- Two half-ring sheets guard a fan housing's air outlets. This part sits on one end of a sheet, where screws draw the halves together.
- Datum: the plane through the shaft's axis between the halves.
- Sheet: 1.5 mm thick, outer radius 354.5 mm, 174 mm wide. It ends 5 mm from the plane; its air slots begin 38 mm from it and must stay open.
- Clamping face: parallel to the plane, 10 mm from it.
- Screws: two M6 with 12 mm heads, square to the plane, 367.6 mm from the axis and 138 mm apart along it. Each pulls with about 300 N.
- Width limit: 425 mm from the axis.
- Plant rooms and open-sided shelters.
- Four per machine, so 2,000 a year.

One leg must lie on a curved sheet and the other square to the screws. A folded strip of 2 mm DC01 does both. It is laser-cut, spot-welded to the sheet and powder-coated with it.

The fold is 93.7°, not 90°. The flat of the welded leg has its middle about 23 mm from the plane, where the sheet leans by asin(23 / 354.5) = 3.7°, so the leg lies on it as a tangent. This leg is 22 mm long and ends 6 mm short of the air slots.

The other leg reaches 22 mm outward. Its 6.6 mm holes are 13 mm from the heel, which keeps the 12 mm heads clear of the bend. Each screw bends half the length: 300 N x 12 mm / (87 x 2² / 6) = 62 MPa, which mild sheet bears.

The angle runs the full 174 mm, so it stiffens the whole end of the sheet.

CAD program (OpenSCAD, mm):

```openscad
// Guard angle. Its heel is the origin; the leg along +y is spot-welded to the band.

$fn = 96;

CLEAR = 6.6;  // ISO 273 clearance hole, M6
BAND_W = 174;
ANGLE_T = 2;
ANGLE_LEG = 22;
ANGLE_REACH = 22;
ANGLE_LEAN = 3.7;
BAND_SCREW_OUT = 13;
BAND_SCREW_PITCH = 138;
eps = 0.01;

function polar(r, angle) = [r * cos(angle), r * sin(angle)];

// Points of an arc about c, from angle a to angle b
function arc(c, r, a, b, n = 24) = [for (i = [0:n]) c + polar(r, a + (b - a) * i / n)];

module section() {
    leg_end = polar(ANGLE_LEG, 90 + ANGLE_LEAN);
    inside = [ANGLE_T * tan(45 - ANGLE_LEAN / 2), ANGLE_T];
    bend = 2 * inside;  // common centre of the inner and outer radii

    polygon(concat(
        [leg_end],
        arc(bend, 2 * ANGLE_T, 180 + ANGLE_LEAN, 270),
        [[ANGLE_REACH, 0], [ANGLE_REACH, ANGLE_T]],
        arc(bend, ANGLE_T, 270, 180 + ANGLE_LEAN),
        [leg_end + polar(ANGLE_T, ANGLE_LEAN)]
    ));
}

difference() {
    linear_extrude(height = BAND_W, center = true)
        section();

    for (k = [-1, 1])
        translate([BAND_SCREW_OUT, -eps, k * BAND_SCREW_PITCH / 2])
            rotate([-90, 0, 0])
                cylinder(d = CLEAR, h = ANGLE_T + 2 * eps);
}
```
